This leg carries one end of a router's beam and encloses the motor unit that drives it. Datum: pinion axis in the leg's inner face; x along travel, y up, z outward.

- Two rail blocks on the inner face at (±75, −31); M8 threads 45 × 57 mm apart.
- Beam: 140 mm wide, underside at y 195, 15 mm floor.
- Drive plate: held at (75, 15), (−75, 30), (0, −68), spring seat at (−75, −22), all at z 92.5. Its 86 mm motor, centred at y 108, reaches in to z 14. A swinging 45 mm barrel passes through the inner face.
- M6 attachments: (−106, −108), (−82, −108), (±20, −120), (62, −120), (90, −120), (105, 55). M12 × 1 sensor: (−60, −107).
- A 22 mm stop button; an outer cover.
- Cables of motor, sensor and stop button: they come down through a 40 mm hole in the beam's floor, at x 0, z 70.
- Loads: 1.2 kN down, 810 N along.
- One part for both sides, half-turned. 400 a year.

A deep box with one open side suits a casting, and 400 a year repay the pattern. I sand cast it in A356 over a core, with 1.5° draft (1° on the two ribs), and mill it from the back, the open side and the top. The stop button's hole is bored square to its sloping wall, in a set-up of its own.

The back is 12 mm thick, as the rail blocks bolt to it; the walls are 7 mm. With the weight 70 mm outward, the four upper block screws share 1.2 kN × 70 / 57 = 1.5 kN. The motor clears the back by 2 mm.

Two ribs and a boss rise from the back to z 92.5, so all the drive's seats are milled in one plane. The barrel's hole is 52 mm, which leaves 3.5 mm round it for the swing.

The roof is 16 mm thick, with a flat milled underneath for the heads of four M10 screws. Two 8 mm dowels fix the beam once it is square. Four M5 threads in the rim, at z 119, take the cover.

CAD program (FreeCAD, mm):

```python
"""Gantry support. A hollow casting that hides an X drive."""

import math

import FreeCAD as App
import Part
from FreeCAD import Vector

PITCH = {3: 0.5, 4: 0.7, 5: 0.8, 6: 1, 8: 1.25, 10: 1.5, 12: 1.75, 20: 2.5}
CLEAR = {3: 3.4, 4: 4.5, 5: 5.5, 6: 6.6, 8: 9, 10: 11}
COUNTERBORE = {5: 10, 6: 11, 8: 14}


def grid(xs, ys):
    return [(x, y) for x in xs for y in ys]


def both(v, about=0):
    return (about - v, about + v)


X_BLOCK_HOLES = grid(both(22.5), both(28.5))
X_RAIL_Z = 622
X_BLOCK_X = both(75)
MODULE = 1.5
PINION_TEETH = 20
PINION_R = MODULE * PINION_TEETH / 2
PINION_Z = 653
POST_Z = 566
LUG_X = -118
SENSOR_D = 12
X_SENSOR_X, X_SENSOR_Z = -60, 546
BEAM_Z = 848
BEAM_PORT_D = 40
SUPPORT_D = 119
SUPPORT_WALL = 7
SUPPORT_BACK = 12
SUPPORT_TOP = BEAM_Z - PINION_Z
SUPPORT_OUTLINE = [(124, -140), (138, -98), (138, 39), (83, SUPPORT_TOP)]
SUPPORT_ROOF, ROOF_SEAT = 16, (58, 34)
DRAFT = 1.5
BLOCK_SCREWS = [(x + u, X_RAIL_Z - PINION_Z + v) for x in X_BLOCK_X for u, v in X_BLOCK_HOLES]
BEAM_BOLTS = grid(both(42), (45, 95))
BEAM_DOWELS = grid(both(42), [70])
ROOF_PORT = (0, 70)
LUG_HOLES = grid((LUG_X + 12, LUG_X + 36), [POST_Z - PINION_Z - 21])
SENSOR_HOLE = (X_SENSOR_X, X_SENSOR_Z - PINION_Z)
GANTRY_STOP_AT, STOP_HOLE_D = (0.45, 32), 22.5  # a stop button on the upper flank: the share of its length, and z
DUCT_HOLES = [(62, -120), (90, -120), (105, 55)]  # for a cable duct, which only one of the two legs carries; both are the same part, so the other has these too
CHAIN_BRACKET_HOLES = grid(both(20), [-120])
SHELL_SCREWS = [*grid(both(114), [-126]), *grid(both(72), [181])]
SHAFT_HOLE_D, RIB, RIB_Y, BOSS_D = 52, 22, (-32, 44), 26
DRIVE_Z = 94
PIVOT_X = 75
GUIDES = [(-75, 30), (0, -68)]
THRUST_WASHER = (24, 1.5)
SLEEVE_SCREW = 6  # each screw clamps a steel sleeve that holds the drive plate; at 10 N m the sleeve's foot does not sink into the aluminium
DRIVE_SEAT = DRIVE_Z - THRUST_WASHER[1]
EAR = (90, 50)
SPRING_POCKET = (12.5, 12)
SPRING = (12, 2, 28)
SEAT_SCREW = 11
SEAT_AWAY = EAR[1] / 2 - SPRING_POCKET[1] + SPRING[2] + SEAT_SCREW


def sink(at, d, depth, direction=Vector(0, 0, -1)):
    """A flat-bottomed hole that starts at a point."""
    return Part.makeCylinder(d / 2, depth, at, direction)


def tapped(at, d, depth):
    """A blind thread, drilled three pitches deeper."""
    return sink(at, d, depth).fuse(sink(at, round(d - PITCH[d] + 0.01, 1), depth + 3 * PITCH[d]))


def counterbored(at, d, depth, through):
    return sink(at, CLEAR[d], through).fuse(sink(at, COUNTERBORE[d], depth))


def mirrored(half):
    """A symmetric outline from its right half, which runs upward."""
    return [*half, *[(-x, y) for x, y in reversed(half)]]


def rectangle(x0, x1, y0, y1):
    return [(x0, y0), (x1, y0), (x1, y1), (x0, y1)]


def inset_corners(points, inset, z):
    """The corners of a counterclockwise outline moved inward, each with the outward normals of its two sides."""
    points = [Vector(x, y, z) for x, y in points]
    normals = []
    for p, q in zip(points, points[1:] + points[:1]):
        along = (q - p).normalize()
        normals.append(Vector(along.y, -along.x, 0))
    return [(p - (u + v) * (inset / (1 + u.dot(v))), u, v)
            for p, u, v in zip(points, normals[-1:] + normals[:-1], normals)]


def arc_about(centre, r, u, v):
    """Start, middle and end of an arc between two unit directions."""
    return centre + u * r, centre + (u + v).normalize() * r, centre + v * r


def round_corner(p, u, v, r, grow=0):
    """The arc in a corner, which may then be moved outward."""
    return arc_about(p - (u + v) * (r / (1 + u.dot(v))), r + grow, u, v)


def joined(arcs):
    """A closed wire of arcs, with straight lines across the gaps."""
    edges = []
    for i, arc in enumerate(arcs):
        last = arcs[i - 1][2]
        if (arc[0] - last).Length > 1e-6:
            edges.append(Part.makeLine(last, arc[0]))
        edges.append(Part.Arc(*arc).toShape())
    return Part.Wire(edges)


def rounded(points, inset, corner, z):
    """An outline with round corners that lies inside the given one."""
    return joined([round_corner(p, u, v, corner) for p, u, v in inset_corners(points, inset, z)])


def notch(p, u, v, screw, r, corner):
    """The arcs that lead around a screw boss in a corner, with the edges of the notch rounded."""
    def crossing(along):
        w = p - screw
        b = w.dot(along)
        return p + along * (math.sqrt(b * b - w.dot(w) + (r + corner) ** 2) - b)

    a = crossing(Vector(u.y, -u.x, 0))
    b = crossing(Vector(-v.y, v.x, 0))
    to_a, to_b = (a - screw).normalize(), (b - screw).normalize()
    return [arc_about(a, corner, u, to_a * -1), arc_about(screw, r, to_a, to_b), arc_about(b, corner, to_b * -1, v)]


def drafted(wire_at, z0, z1):
    """Lofts between the outlines that wire_at gives for two heights."""
    return Part.makeLoft([wire_at(z) for z in (z0, z1)], True, True)


def support_casting():
    """The support as cast."""
    slope = math.tan(math.radians(DRAFT))
    lean = lambda z: (SUPPORT_D + 3 - z) * slope

    def outside(z):
        return rounded(mirrored(SUPPORT_OUTLINE), lean(z), 12 - lean(z), z)

    def pad(z):
        x = SUPPORT_OUTLINE[-1][0] - 9 - lean(z)
        points = [Vector(*p, z) for p in rectangle(-x, x, SUPPORT_TOP - 14, SUPPORT_TOP)]
        return Part.makePolygon(points + points[:1])

    # the roof is thicker than the walls, so the top of the room's outline slides down the flanks
    (x2, y2), (x3, y3) = SUPPORT_OUTLINE[-2:]
    drop = SUPPORT_ROOF + 2 - SUPPORT_WALL
    room_outline = mirrored([*SUPPORT_OUTLINE[:-1], (x3 + (x2 - x3) * drop / (y3 - y2), y3 - drop)])

    def room(z, corner=4):
        r = 11 + lean(z)
        arcs = []
        for p, u, v in inset_corners(room_outline, SUPPORT_WALL + lean(z) + corner, z):
            screws = [Vector(x, y, z) for x, y in SHELL_SCREWS if math.hypot(x - p.x, y - p.y) < r + corner]
            if screws:
                arcs += notch(p, u, v, screws[0], r, corner)
            else:
                arcs.append(round_corner(p, u, v, 2, corner))
        return joined(arcs)

    casting = drafted(outside, 0, SUPPORT_D).fuse(drafted(pad, 0, SUPPORT_D)).removeSplitter()
    hollow = drafted(room, SUPPORT_BACK, SUPPORT_D)
    hollow = hollow.makeFillet(3, [e for e in hollow.Edges if abs(e.CenterOfMass.z - SUPPORT_BACK) < 0.01])
    casting = casting.cut(hollow)

    posts = []
    for x in both(PIVOT_X):
        def rib(z):
            grow = (DRIVE_SEAT - z) * math.tan(math.radians(1))
            return rounded(rectangle(x - RIB / 2, x + RIB / 2, *RIB_Y), -grow, 8 + grow, z)

        posts.append(drafted(rib, SUPPORT_BACK - 1, DRIVE_SEAT))
    height = DRIVE_SEAT - SUPPORT_BACK
    posts.append(Part.makeCone(BOSS_D / 2 + height * slope, BOSS_D / 2, height, Vector(*GUIDES[1], SUPPORT_BACK)))
    casting = casting.fuse(posts).removeSplitter()

    def at_foot(edge):
        c = edge.CenterOfMass
        return abs(c.z - SUPPORT_BACK) < 0.1 and (
            abs(abs(c.x) - PIVOT_X) < RIB and RIB_Y[0] - 3 < c.y < RIB_Y[1] + 3
            or math.dist((c.x, c.y), GUIDES[1]) < BOSS_D)

    return casting.makeFillet(3, [e for e in casting.Edges if at_foot(e)])


def gantry_stop_face():
    """Where the stop button stands on a support's drafted flank, and the way it faces."""
    (share, z), slope = GANTRY_STOP_AT, math.tan(math.radians(DRAFT))
    low, top = (Vector(-x, y, z) for x, y in SUPPORT_OUTLINE[-2:])
    along = (top - low).normalize()
    out = Vector(-along.y, along.x, 0)
    origin = low + (top - low) * share - out * ((SUPPORT_D + 3 - z) * slope)
    return origin, (out - Vector(0, 0, slope)).normalize()


def hold_downs(rack_side):
    """The pivot and the two guides of a drive plate."""
    return [(PIVOT_X, rack_side * PINION_R), *GUIDES]


def spring_seat_at(rack_side):
    return GUIDES[0][0], GUIDES[0][1] - rack_side * SEAT_AWAY


support = support_casting()
seat_y = SUPPORT_TOP - SUPPORT_ROOF
seat = rounded(rectangle(-ROOF_SEAT[0], ROOF_SEAT[0], seat_y - 30, seat_y), 0, 9.5, ROOF_SEAT[1])
support = support.cut(Part.Face(seat).extrude(Vector(0, 0, SUPPORT_D)))

holes = [sink(Vector(0, 0, SUPPORT_BACK), SHAFT_HOLE_D, SUPPORT_BACK)]
for p in BLOCK_SCREWS:
    holes.append(counterbored(Vector(*p, SUPPORT_BACK), 8, 2, SUPPORT_BACK))
holes.append(sink(Vector(*SENSOR_HOLE, SUPPORT_BACK), SENSOR_D, SUPPORT_BACK))
for p in [*LUG_HOLES, *CHAIN_BRACKET_HOLES, *DUCT_HOLES]:
    holes.append(sink(Vector(*p, SUPPORT_BACK), 6, SUPPORT_BACK))
for p in hold_downs(1):
    holes.append(tapped(Vector(*p, DRIVE_SEAT), SLEEVE_SCREW, 16))
holes.append(tapped(Vector(*spring_seat_at(1), DRIVE_SEAT), 6, 14))
stop_at, stop_normal = gantry_stop_face()
holes.append(sink(stop_at + stop_normal, STOP_HOLE_D, SUPPORT_WALL + 2, stop_normal * -1))
for p in SHELL_SCREWS:
    holes.append(tapped(Vector(*p, SUPPORT_D), 5, 14))
for d, depth, points in ((CLEAR[10], SUPPORT_ROOF, BEAM_BOLTS), (8, SUPPORT_ROOF, BEAM_DOWELS), (BEAM_PORT_D, SUPPORT_ROOF, [ROOF_PORT])):
    for x, z in points:
        holes.append(sink(Vector(x, SUPPORT_TOP, z), d, depth, Vector(0, -1, 0)))

result = support.cut(holes)
Part.show(result)
```
